Please design the shaft that takes the sixth axis's drive through the middle of the wrist. Measure everything from the point where its mitre gear's axes cross.

- Gear: bore 20 P7 with a 6 mm keyway, from 24 to 43 mm. The mating gear's shaft, 20 mm thick, ends 20 mm to one side of the datum.
- Needle thrust bearing behind the gear: bore 20 mm, 43 to 47 mm.
- A hollow shaft surrounds yours from 47 to 394 mm and turns separately. Its bore is 24 mm. Two needle bearings for a 20 mm shaft, each 16 mm wide, sit in it at 56 and 385 mm. Gears pressed onto the hollow shaft squeeze them slightly.
- Bronze washer: bore 20.2 mm, 394 to 397 mm.
- Motor coupling: a 17 mm hexagon socket from 400 to 423 mm. Behind it the bore runs on to the motor's shaft, which ends at 425 mm.

Peak torque is 60 Nm, reversing; the gear pushes back with about 600 N. It runs in oil. 400 a year.

The needles run straight on the shaft, so its surface is a bearing race. That calls for 42CrMo4, induction-hardened and ground.

Two diameters do the work. The gear's seat is 20.012 mm, for a press fit. Behind it the shaft drops to 19.98 mm, because the squeezed needle bearings would pinch a full 20 mm.

Thrust goes from the gear's back into the needle thrust bearing, so no shoulder is needed. A circlip in front holds the gear; another behind the bronze washer stops the shaft from moving forward. The rear end is milled to a 17 mm hexagon that slides into the coupling, with a 2 mm chamfer to find its way in.

The weakest section in torsion is at the gear's keyway, where 16.5 mm is left between the keyway's floor and the far side. Taken as a 16.5 mm round, it sees 16 × 60 Nm / (π × 16.5³) = 68 MPa. The whole shaft is 403 mm long.

The model, in build123d:

```python
"""Central shaft. z runs forward from the robot's elbow, A3; the brief's datum is at z = 1040, and its distances run back from there."""

import math
from collections import namedtuple
from types import SimpleNamespace as Sizes
from build123d import *

ARM_LENGTH = 1040
UP = Location()
FORE = Plane.YZ.location
RIGHT = Plane.XZ.location
ADD, CUT = Mode.ADD, Mode.SUBTRACT
PLAY = 0.06  # running fits, on the diameter
BEARING_FIT = 0.012  # the gear's seat is this much over 20 mm
KEY = {6: (6, 3.5, 2.8), 8: (7, 4, 3.3), 10: (8, 5, 3.3)}  # DIN 6885 by width: high, deep in the shaft, deep in the hub


def along(z):
    return Pos(0, 0, z)


def spin(angle):
    return Rot(0, 0, angle)


def evenly(count, first=0):
    return [first + 360 * k / count for k in range(count)]


def turn(profile, at=UP, mode=ADD):
    """Revolves the corners (r, z) of an outline about the z of at."""
    revolve(at * RIGHT * Face(outline(profile)), Axis(at), mode=mode)


def outline(corners):
    """A closed wire through corners (x, y), or (x, y, fillet); a negative fillet is a chamfer."""
    points, ends, edges = [Vector(*c[:2]) for c in corners], [], []
    for k, (p, c) in enumerate(zip(points, corners)):
        come, go, size = (p - points[k - 1]).normalized(), (points[(k + 1) % len(points)] - p).normalized(), c[2] if len(c) > 2 else 0
        run = -size if size < 0 else size * math.tan(math.radians(come.get_angle(go)) / 2)
        ends.append((p - come * run, come if size > 0 else None, p + go * run))
    for (a, come, b), (c, _, _) in zip(ends, ends[1:] + ends[:1]):
        if (b - a).length > 1e-6:
            edges.append(Edge.make_line(a, b) if come is None else Edge.make_tangent_arc(a, come, b))
        if (c - b).length > 1e-6:
            edges.append(Edge.make_line(b, c))
    return Wire(edges)


def slab(corners, z0, z1, at=UP, mode=ADD, edge=0):
    """Extrudes an outline from z0 to z1; edge rounds the rim at z1."""
    solid = Solid.extrude(along(z0) * Face(outline(corners)), (0, 0, z1 - z0))
    if edge:
        solid = solid.fillet(edge, solid.edges().filter_by_position(Axis.Z, z1, z1))
    add(at * solid, mode=mode)


def oblong(x0, x1, y0, y1, r=0):
    return [(x, y, r) for x, y in ((x0, y0), (x1, y0), (x1, y1), (x0, y1))]


def stadium(long, wide):
    return oblong(-long / 2, long / 2, -wide / 2, wide / 2, wide / 2)


WRIST_MOTOR = Sizes(side=130, length=240, notch=22, pilot=110, pcd=145, screw=8, flange=12, shaft=24, reach=40, key=8, rotor=68, rated=22, peak=60)
A4_UNIT = Sizes(carrier=216, long=76, pilot=120, input=60, case=260, gap=3, rim=304, flange=(50, 75), sunk=0, spigot=250, end=80, end_bore=60 + PLAY, race=9, ratio=60,
                case_bolts=(10, 160, 282, evenly(18, 10)), carrier_bolts=(10, 35, 186, [a + b for a in evenly(4) for b in (-24, -12, 0, 12, 24)]), seat=-20, rings=(124, 256))
SPIGOT = 6
A4_FACE = 780
Gear = namedtuple("Gear", "module teeth face bore key hub long")
A5_GEAR = Gear(2.5, 60, 16, 40, 8, 54, 22)
SMALL_MITRE = Gear(4, 15, 12, 20, 6, 32, 43)
GEARBOX = Sizes(boss=166, rear=575, wall=648, front=A4_FACE - A4_UNIT.flange[1], middle=60, lip=34, sunk=4)  # the gear housing, from A3
CARTRIDGE = Sizes(d=70, flange=98, flange_t=8, seat=110, end=46, pcd=84, bore=36, depths=(40, 66), ring=2, groove=(66.8, 98, 100.7))


def key_on(d, wide, z, long, mode=ADD):
    """A parallel key, or its seat, at +x of a shaft; z is its middle."""
    high, deep, _ = KEY[wide]
    slab(stadium(long, wide), d / 2 - deep, d / 2 - deep + high, along(z) * FORE * spin(90), mode)


CIRCLIP = Sizes(groove=19, wide=1.3, t=1.2, back=2.6, lug=4, eye=2)  # DIN 471, 20 x 1.2


def mitre_front(g):
    """From the apex to the face at the teeth's inner end."""
    return round((g.module * g.teeth / 2 + 0.9 * g.module) * (1 - g.face / (g.module * g.teeth / math.sqrt(2))))


HEXAGON = Sizes(flats=17, play=0.06, end_play=0.7, pilot=17.5, deep=22, room=5)
DISTANCE_RING = Sizes(d=27, bore=20.1, t=3)
THRUST_WASHER = (20.2, 36, 3)
THRUST_BEARING = (20.1, 35, 4)  # AXK 2035 between two AS 2035: it takes the thrust of the central shaft's mitre gear
A5_TUBE = Sizes(d=40, waist=42, bore=24, rear=646, gear=646 + A5_GEAR.long, shoulder=A4_FACE + SPIGOT, front=ARM_LENGTH - SMALL_MITRE.long - THRUST_BEARING[2], key=20)
CENTRAL_SHAFT = Sizes(d=20 + BEARING_FIT, journal=19.98, seat=ARM_LENGTH - SMALL_MITRE.long, rear=GEARBOX.rear + WRIST_MOTOR.reach + 2, flats_to=640,
                      grooves=(A5_TUBE.rear - THRUST_WASHER[2] - 0.2, ARM_LENGTH - mitre_front(SMALL_MITRE)), front=ARM_LENGTH - 20)
CROSS_SHAFT = Sizes(d=20, z=(20, 147), gear=CARTRIDGE.seat + CARTRIDGE.flange_t + DISTANCE_RING.t, keys=(14, 20))
MITRE_KEY_AT = (mitre_front(SMALL_MITRE) + SMALL_MITRE.long) / 2


def groove(d, z0, clip=CIRCLIP):
    """A circlip's groove, as corners of a shaft's profile."""
    return [(d / 2, z0), (clip.groove / 2, z0), (clip.groove / 2, z0 + clip.wide), (d / 2, z0 + clip.wide)]


def central_shaft_profile():
    s, r = CENTRAL_SHAFT, CENTRAL_SHAFT.journal / 2
    return [(0, s.rear), (r - 2, s.rear), (r, s.rear + 2), *groove(s.journal, s.grooves[0] - CIRCLIP.wide), (r, s.seat), (s.d / 2, s.seat),
            *groove(s.d, s.grooves[1]), (s.d / 2, s.front - 1), (s.d / 2 - 1, s.front), (0, s.front)]


s = CENTRAL_SHAFT
with BuildPart() as shaft:
    turn(central_shaft_profile())
    for a in evenly(6, 30):
        slab(oblong(HEXAGON.flats / 2, s.d, -s.d, s.d), s.rear, s.flats_to + 0.3, spin(a), CUT)
    key_on(SMALL_MITRE.bore, SMALL_MITRE.key, ARM_LENGTH - MITRE_KEY_AT, CROSS_SHAFT.keys[0], CUT)

result = shaft.part
```
